Bottom frame member of a palm-sized quadcopter flown in dry halls, 500 a year. Datum: craft centre, +x left, +y tail, mm.
- Motors at (±26.5, ±26.5), M1.4 x 3 screws from below: three threads, 2.4 deep, on a 6.6 circle, one pointing away from the centre. The turning shaft, 1.5 across, reaches 0.4 below each foot; a ring on it, 2.6 across, turns flush with the foot's underside. Each motor lifts 0.4 N with a 40 mm propeller blowing down.
- M2 standoff screws: (±12, -49.3), (±45.8, 0), (0, 45.8).
- Fittings' 2 mm pegs: (1.5, -33.05), (-4, 39.05), (-30.2, 0). A 2.2 tapping screw: (-25.8, 0).
- A cell 17 wide lies on the centre line, tied down at y = 0 by a 10 mm strap, 0.8 thick. With the strap loosened its tail must swing 12 degrees to the left about (7.5, -7.3).
- A lens 9.4 across, reaching 8 ahead of its pivot at y = -43.6, 7.5 above, tilts 30 degrees either way.
- Blades must not touch a flat wall.
- Room: 120 x 120.

The plate has to carry four motors, let their air through and keep walls off the blades. I rout it from 0.8 mm phenolic laminate, which insulates and leaves the 3 mm motor screws 2.2 mm of thread.

Openings of 43 mm clear the blade tips by 1.5 mm. A 106 mm outline with corners concentric with the motors leaves a 5 mm rim, and the tips stay 6.5 mm inside it. The rim is the weak place in a crash.

Each motor sits on a 10.5 mm strip held at both ends. At its middle, two holes leave 5.9 mm of width: 0.4 N x 43/4 over 0.63 mm³ is 7 MPa. The 3 mm shaft hole clears the turning ring.

The strap slots are 3.5 mm wide, far more than a strap needs, so that the loosened strap can move with the cell. A V-notch at the nose frees the lens when it tilts down. Inside corners of 0.6 mm suit a 1.2 mm cutter.

The model, in CadQuery:

```python
"""Lower plate."""

from math import atan2, cos, degrees, radians, sin, sqrt
import cadquery as cq

M2_CLEAR = 2.2
M2_HEAD_H = 2.0
M14_CLEAR = 1.6
ST22 = 2.2
ST22_CLEAR = 2.4
PLATE_W, PLATE_T = 106.0, 0.8
MOTOR_PITCH = 53.0
CORNER_R = (PLATE_W - MOTOR_PITCH) / 2
OPENING_D = 43.0
NOTCH_DEPTH, NOTCH_EDGE_R = 7.2, 0.4
INSIDE_R = 0.6  # left by the router bit
STRIP_W = 10.5
SHAFT_HOLE_D = 3.0
SLOT_W, SLOT_L = 3.5, 11.6  # wide enough for the loosened strap to let the cell swing
POST_OUT, FRONT_POST_X, FRONT_POST_Y = 45.8, 12.0, -49.3
POSTS = [(-FRONT_POST_X, FRONT_POST_Y), (FRONT_POST_X, FRONT_POST_Y), (-POST_OUT, 0), (POST_OUT, 0), (0, POST_OUT)]
Z_LOWER = M2_HEAD_H
Z_DECK = Z_LOWER + PLATE_T
MOTOR_PCD, MOTOR_SCREW_AT = 6.6, 60  # three M1.4, turned this far from the leads
ROTORS = [  # name, side in x and y, hand (1 turns anticlockwise seen from above), angle of a blade
    ("front right", -1, -1, 1, 163),
    ("front left", 1, -1, -1, 6),
    ("rear left", 1, 1, 1, -4),
    ("rear right", -1, 1, -1, 97),
]
CELL_W = 17.0
CELL_L = 67.0
CELL_FRONT = -31.5
SWING_ROOM = 2.3
SLOT_X = (CELL_W + SLOT_W) / 2
LINK_X = -28.0
PRINT_PLAY = 0.3
STOP_T = 2.5
HEAD_STOP, TAIL_STOP = CELL_FRONT - PRINT_PLAY, CELL_FRONT + CELL_L + SWING_ROOM
HEAD_PEG, TAIL_PEG = (1.5, HEAD_STOP - STOP_T / 2), (-4.0, TAIL_STOP + STOP_T / 2)
CLIP_FOOT = 2 * ST22
CLIP_PEG, CLIP_SCREW = (LINK_X - CLIP_FOOT / 2, 0), (LINK_X + CLIP_FOOT / 2, 0)
PEGS = [HEAD_PEG, TAIL_PEG, CLIP_PEG]


def motor_place(sx, sy):
    """A motor's foot on the lower plate, its leads (+x) toward the middle."""
    return cq.Location((sx * MOTOR_PITCH / 2, sy * MOTOR_PITCH / 2, Z_DECK), (0, 0, 1), degrees(atan2(-sy, -sx)))


def motor_screws(sx, sy):
    r = MOTOR_PCD / 2
    angles = [radians(MOTOR_SCREW_AT + i * 120) for i in range(3)]
    return [(motor_place(sx, sy) * cq.Location((r * cos(a), r * sin(a), 0))).toTuple()[0] for a in angles]


def plate_outline():
    notch = cq.Workplane("XY").center(0, -PLATE_W / 2).polygon(4, 2 * NOTCH_DEPTH).extrude(PLATE_T)
    return (
        cq.Workplane("XY")
        .rect(PLATE_W, PLATE_W)
        .extrude(PLATE_T)
        .edges("|Z")
        .fillet(CORNER_R)
        .cut(notch)
        .edges("|Z")
        .edges(cq.selectors.BoxSelector(
            (-2 * NOTCH_DEPTH, -PLATE_W / 2 - 1, -1),
            (2 * NOTCH_DEPTH, -PLATE_W / 2 + 1, PLATE_T + 1),
        ))
        .fillet(NOTCH_EDGE_R)
        .edges("|Z")
        .edges(cq.selectors.NearestToPointSelector((0, -PLATE_W / 2 + NOTCH_DEPTH, PLATE_T / 2)))
        .fillet(INSIDE_R)
    )


halves = (  # a round opening, less the strip that carries the motor
    cq.Workplane("XY")
    .circle(OPENING_D / 2)
    .extrude(PLATE_T)
    .cut(cq.Workplane("XY").rect(STRIP_W, 2 * OPENING_D).extrude(PLATE_T))
    .edges("|Z")
    .filter(lambda e: abs(e.Center().y) > 1)
    .fillet(INSIDE_R)
)
openings = (
    cq.Workplane("XY")
    .polarArray(MOTOR_PITCH / sqrt(2), 45, 360, 4)
    .eachpoint(lambda loc: halves.val().moved(loc))
)
slots = (
    cq.Workplane("XY")
    .rarray(2 * SLOT_X, 1, 2, 1)
    .rect(SLOT_W, SLOT_L)
    .extrude(PLATE_T)
    .edges("|Z")
    .fillet(INSIDE_R)
)

plate = (
    plate_outline()
    .cut(openings)
    .cut(slots)
    .faces(">Z")
    .workplane(origin=(0, 0, 0))
    .pushPoints(POSTS + PEGS)
    .hole(M2_CLEAR)
    .pushPoints([CLIP_SCREW])
    .hole(ST22_CLEAR)
    .rarray(MOTOR_PITCH, MOTOR_PITCH, 2, 2)
    .hole(SHAFT_HOLE_D)
    .pushPoints([(x, y) for _, sx, sy, *_ in ROTORS for x, y, _ in motor_screws(sx, sy)])
    .hole(M14_CLEAR)
)

result = plate
```
